- Closes the underside of a field rover's body and carries the battery and electronics.
- Datum: middle of the front wall's inner face; x runs rearward.
- The wall's inner face is an octagon 656 long and 516 wide. Each corner is cut from 71 mm along the side to y = ±149 on the end wall, with 6 mm inner bend radii. The wall's lower edge is level with the floor's underside. The wall comes as two bent halves, left and right, butt welded at the middle of the front and of the rear.
- Battery tray, 160 × 173, centred at x = 399; with the battery it brings 7.6 kg.
- Two 30 mm square cross members lie on the floor at x = 284 and 514 and carry the side loads. Two gussets at y = ±67 stand on the floor and lead the hitch's pull into the rear one.
- Electronics plate, about 2 kg, on four M4 standoffs at x = 73 and 255, y = ±127.
- Mud and stones strike it from below.
- The whole rover must stay light.
- 20 a year.

The heavy loads go through the cross members, so the floor only has to close the hull and hold about 10 kg. I laser cut it from 2 mm S235, which welds to the steel wall, tray and members. It weighs about 5 kg, and each further millimetre would add 2.5 kg.

It stays flat. The wall around it and the two members across it give the stiffness, so folded edges would only add work. The outline follows the wall's inner face, with 6 mm corner radii to match the bends. That leaves no play to drop the floor into a closed wall, so the wall's two halves are clamped round its edge before they are joined. The floor thus locates them for welding, and the seam runs round the lower edge where it can be reached and dressed.

The only holes are four of 4.5 mm for the M4 screws of the electronics standoffs. They are bedded in sealant at assembly.

The model, in CadQuery:

```python
"""Hull floor. x = 0 lies 393 behind the front wall's inner face; the underside is on z = 0."""

from math import atan2, radians, tan
import cadquery as cq

SHEET = 2
CLEAR = {3: 3.4, 4: 4.5, 5: 5.5, 6: 6.6, 8: 9, 10: 11, 12: 13.5, 16: 17.5}  # clearance holes, ISO 273
HULL_FRONT, HULL_REAR, HULL_HALF = -395, 265, 260
CORNER_X, CORNER_Y, CORNER_R = 72, 110, 8  # the cut corners, and the outer radius of the wall's bends
DECK_X = -229
DECK_BOLTS = (182, 254)


def both_sides(half):
    """Corners of a shape that is symmetric about the x axis."""
    return half + [(x, -y) for x, y in half[::-1]]


def hull_corners(inset):
    """The four corners of the hull's right half, front to rear, that far inside the wall's outer face."""
    slant = atan2(CORNER_Y, CORNER_X)
    end_y = HULL_HALF - CORNER_Y - inset * tan(radians(45) - slant / 2)
    cut = CORNER_X + inset * tan(slant / 2)
    return [(HULL_FRONT + inset, end_y), (HULL_FRONT + cut, HULL_HALF - inset), (HULL_REAR - cut, HULL_HALF - inset), (HULL_REAR - inset, end_y)]


floor = (
    cq.Workplane("XY")
    .polyline(both_sides(hull_corners(SHEET)))
    .close()
    .extrude(SHEET)
    .edges("|Z")
    .fillet(CORNER_R - SHEET)
    .faces(">Z")
    .workplane(origin=(DECK_X, 0, 0))
    .rarray(*DECK_BOLTS, 2, 2)  # electronics plate
    .hole(CLEAR[4])
)

result = floor
```
